A guide robot's drive wheel rides on a swing arm. This part hangs the arm's pivot under the robot's base plate and limits its swing. All sizes are from the pivot axis, which runs across the robot.

- Base plate: 10 mm steel, underside 48.5 mm above the axis, with four 5.5 mm holes 22 mm to either side and 17 mm ahead and behind.
- Arm: a bar 32 mm wide and 25 mm high, centred on the axis, from 26 mm ahead of it to 190 mm behind. Flanged bushes make it 34 mm wide.
- Pivot pin: 9.96 mm in diameter.
- The arm must meet a solid stop at 4.5 degrees each way.
- Worst load: half the robot on a skidding tyre twists the arm with 41 Nm, square to the pin.
- Indoors, over mopped floors. 200 a year.

The two pin holes must line up and the stops must be true to them, so I mill the fork from one block of 6061-T6, which needs no coating indoors. At 200 a year that needs no tooling.

The gap is 34.3 mm, which leaves the bushes 0.3 mm of side play. The cheeks are 9.85 mm thick with their middles 44 mm apart, so 41 Nm puts 41 / 0.044 = 930 N on each. On a 10 mm hole that is 9.4 MPa, which is little for this alloy.

The web doubles as both stops. Its underside lies 14.5 mm above the axis, 2 mm over the arm. At 4.5 degrees the arm's nose rises 26 × sin 4.5° = 2 mm and meets it. The web ends 25 mm behind the axis, where the arm's back meets it at the same angle the other way. No separate stop screws are needed.

Four M5 threads, 12 mm deep, take screws from above the plate. The pin holes are chamfered so the pin enters easily.

The part in FreeCAD (millimetres):

```python
"""Pivot fork. Its web stops the arm's nose when the wheel hangs, and the arm's back when the wheel is pushed up."""

import FreeCAD as App
import Part
from FreeCAD import Vector

SIDES = (-1, 1)
PITCH = {2.5: 0.45, 3: 0.5, 4: 0.7, 5: 0.8, 6: 1.0, 8: 1.25}
TAP_DRILL = {2.5: 2.05, 3: 2.5, 4: 3.3, 5: 4.2, 6: 5.0, 8: 6.8}
BASE_Z = 96
WHEEL_D = 165
ARM_H = 25
AXLE_RISE = 35
PIN_D = 10
FORK_W, FORK_GAP, FORK_Y, FORK_WEB, FORK_HOLE_X, FORK_HOLE_Y = 54, 34.3, (-27, 25), 14.5, 22, (-17, 17)
PIVOT_Z = WHEEL_D / 2 - AXLE_RISE


def block(x, y, z):
    """The box between those pairs of coordinates."""
    return Part.makeBox(*(abs(b - a) for a, b in (x, y, z)), Vector(min(x), min(y), min(z)))


FORK_HOLES = [(side * FORK_HOLE_X, y) for side in SIDES for y in FORK_HOLE_Y]


def tap(shape, size, depth, places):
    """Blind threads in the shape, drilled three pitches deeper."""
    for place in places:
        shape = shape.cut(Part.makeCylinder(size / 2, depth, Vector(*place), Vector(0, 0, -1)))
        shape = shape.cut(
            Part.makeCylinder(TAP_DRILL[size] / 2, depth + 3 * PITCH[size], Vector(*place), Vector(0, 0, -1))
        )
    return shape


top = BASE_Z - PIVOT_Z
fork = block((-FORK_W / 2, FORK_W / 2), FORK_Y, (-ARM_H / 2, top))
fork = fork.makeFillet(3, [e for e in fork.Edges if e.BoundBox.ZLength > 1])
fork = fork.cut(block((-FORK_GAP / 2, FORK_GAP / 2), FORK_Y, (-ARM_H, FORK_WEB)))

# Pivot hole through both cheeks, countersunk at 90 degrees from outside
fork = fork.cut(Part.makeCylinder(PIN_D / 2, FORK_W + 2, Vector(-FORK_W / 2 - 1, 0, 0), Vector(1, 0, 0)))
sink = PIN_D / 2 + 0.4
for side in SIDES:
    fork = fork.cut(Part.makeCone(sink, 0, sink, Vector(side * FORK_W / 2, 0, 0), Vector(-side, 0, 0)))

fork = tap(fork, 5, 12, [(x, y, top) for x, y in FORK_HOLES])

result = fork.removeSplitter()
Part.show(result)
```
